Bearings lie on this table while an induction heater warms them. x is from the bare core leg, y from the middle, z from the bench.

- Work: up to 300 kg, sometimes at 200 °C, lying round a coil at x = 355.
- No metal path from such a ring to the base.
- Top at z = 105, level with side arms that start at y = ±76.3.
- Support at z = 97: base walls from y = ±70 to ±74.8, and a bearer at x = 40 to 315, y = ±32.
- It lifts off over the 70 mm square leg and the coil, 133.5 mm across.
- A sleeve, 134 mm inside and 140 outside, presses on it round the coil.
- M5 threads at x = 0, y = ±50; 5 mm pins, 3.5 mm proud, at x = 404, y = ±61.
- A hood stands at x = -45. In front, keep |y| < 41 open beyond x = 470 for a hand; corners stay within x + |y| = 551.
- 400 a year.

A metal table would close a turn round the core, and most plastics soften at 200 °C. PPS-GF40 insulates and stands 230 °C for good. The deck is routed from plate, 8 mm thick to fill the height between base and work face.

It has a 71 mm square opening for the leg, with relieved corners, and a 136 mm hole that passes the coil but still gives the sleeve a rim to press on.

The only screws are two countersunk M5 beside the bare leg. A ring round the coil meets the leg before it reaches them. The other end lies on the base walls, with the pins in blind slots 4.5 mm deep, under 3.5 mm of plate, and the sleeve holds it down. The slots are 8 mm long, so the pins have 1.5 mm each way for heat growth. The coil needs room in its hole too. The deck grows from its screws at x = 0, by about 30 × 10⁻⁶ per K: 80 K warmer, the hole's near edge moves 287 × 30 × 10⁻⁶ × 80 = 0.7 mm toward the coil. A 134.5 mm hole has only 0.5 mm there, and would press on the coil; the 136 mm hole has 1.25 mm. It leaves the sleeve a 2 mm rim. The hole's far edge moves 423 × 30 × 10⁻⁶ × 80 = 1.0 mm outward, so 1 mm of rim is left there when the deck is warm.

Between bearer and wall the plate spans 38 mm. A quarter of the load, 736 N, on a 40 mm strip gives 736 × 38 / 4 / (40 × 8² / 6) = 16 MPa. A ring dropped by crane is to be tested.

The model, in FreeCAD:

```python
"""Deck. No metal passes through it under the work, where a ring would close a loop through the base. Two pins locate that end
in blind slots, and the coil's sleeve clamps it. It lifts off over the coil."""

import FreeCAD as App
import Part
from FreeCAD import Vector

NEAR, FAR = -1, 1
SIDES = (NEAR, FAR)
CLEARANCE = {3: 3.4, 4: 4.5, 5: 5.5, 6: 6.6, 8: 9}
COUNTERSINK = 2.24  # ISO 10642 head, in diameters
BASE_TOP = 97
DECK_TOP = 105
LEG = 70
WINDOW_W = 250
SLEEVE_D = 140
COIL_X = LEG / 2 + WINDOW_W + SLEEVE_D / 2
FLANGE_D = 133.5
BASE_HALF = 76
NOTCH_HALF = 41
RIB_X = 404
DECK_X0, DECK_CORNER, DECK_NOTCH = -44, 544, 466  # the corner is x + |y|
DECK_COIL_HOLE = FLANGE_D + 2.5  # its near edge moves 0.7 toward the coil as the deck warms
DECK_SCREWS = [(0, side * 50) for side in SIDES]
DECK_PINS = [(RIB_X, side * 61) for side in SIDES]
DECK_PIN_D = 5
DECK_SLOT, DECK_SLOT_DEPTH = (8, DECK_PIN_D + 0.6), 4.5  # the deck grows with the work's heat
THICKNESS = DECK_TOP - BASE_TOP


def corners(shape, *points):
    """The sheet's upright edges at these points."""
    middles = [Vector(x, y, BASE_TOP + THICKNESS / 2) for x, y in points]
    return [e for e in shape.Edges if any(e.CenterOfMass.distanceToPoint(m) < 0.01 for m in middles)]


def leg_opening():
    """A routed square with reliefs for the leg's corners."""
    half = (LEG + 1) / 2
    relief = (LEG - 3) / 2
    square = Part.makeBox(LEG + 1, LEG + 1, THICKNESS + 2, Vector(-half, -half, BASE_TOP - 1))
    reliefs = [
        Part.makeCylinder(3.2, THICKNESS + 2, Vector(x, y, BASE_TOP - 1))
        for x in (-relief, relief)
        for y in (-relief, relief)
    ]
    return square.multiFuse(reliefs).removeSplitter()


def pin_slot(x, y):
    """A blind slot along X, open at the deck's underside."""
    length, width = DECK_SLOT
    r = width / 2
    a = (length - width) / 2
    z = BASE_TOP - 1
    profile = Part.Wire([
        Part.LineSegment(Vector(x - a, y - r, z), Vector(x + a, y - r, z)).toShape(),
        Part.Arc(Vector(x + a, y - r, z), Vector(x + a + r, y, z), Vector(x + a, y + r, z)).toShape(),
        Part.LineSegment(Vector(x + a, y + r, z), Vector(x - a, y + r, z)).toShape(),
        Part.Arc(Vector(x - a, y + r, z), Vector(x - a - r, y, z), Vector(x - a, y - r, z)).toShape(),
    ])
    return Part.Face(profile).extrude(Vector(0, 0, DECK_SLOT_DEPTH + 1))


edge = [(DECK_X0, BASE_HALF), (DECK_CORNER - BASE_HALF, BASE_HALF), (DECK_CORNER - NOTCH_HALF, NOTCH_HALF), (DECK_NOTCH, NOTCH_HALF)]
points = [Vector(x, y, BASE_TOP) for x, y in [*[(x, -y) for x, y in edge], *reversed(edge)]]
deck = Part.Face(Part.makePolygon(points + points[:1])).extrude(Vector(0, 0, THICKNESS))
deck = deck.makeFillet(3.2, corners(deck, *[(DECK_NOTCH, side * NOTCH_HALF) for side in SIDES]))
deck = deck.makeFillet(1, corners(deck, *[(DECK_CORNER - NOTCH_HALF, side * NOTCH_HALF) for side in SIDES]))

deck = deck.cut(leg_opening())
deck = deck.cut(Part.makeCylinder(DECK_COIL_HOLE / 2, THICKNESS + 2, Vector(COIL_X, 0, BASE_TOP - 1)))

for x, y in DECK_PINS:
    deck = deck.cut(pin_slot(x, y))

head_r = 5 * COUNTERSINK / 2
for x, y in DECK_SCREWS:
    deck = deck.cut(Part.makeCylinder(CLEARANCE[5] / 2, THICKNESS + 2, Vector(x, y, BASE_TOP - 1)))
    # a 90 degree countersink is as deep as its radius
    deck = deck.cut(Part.makeCone(0, head_r, head_r, Vector(x, y, DECK_TOP - head_r)))

result = deck.removeSplitter()
Part.show(result)
```
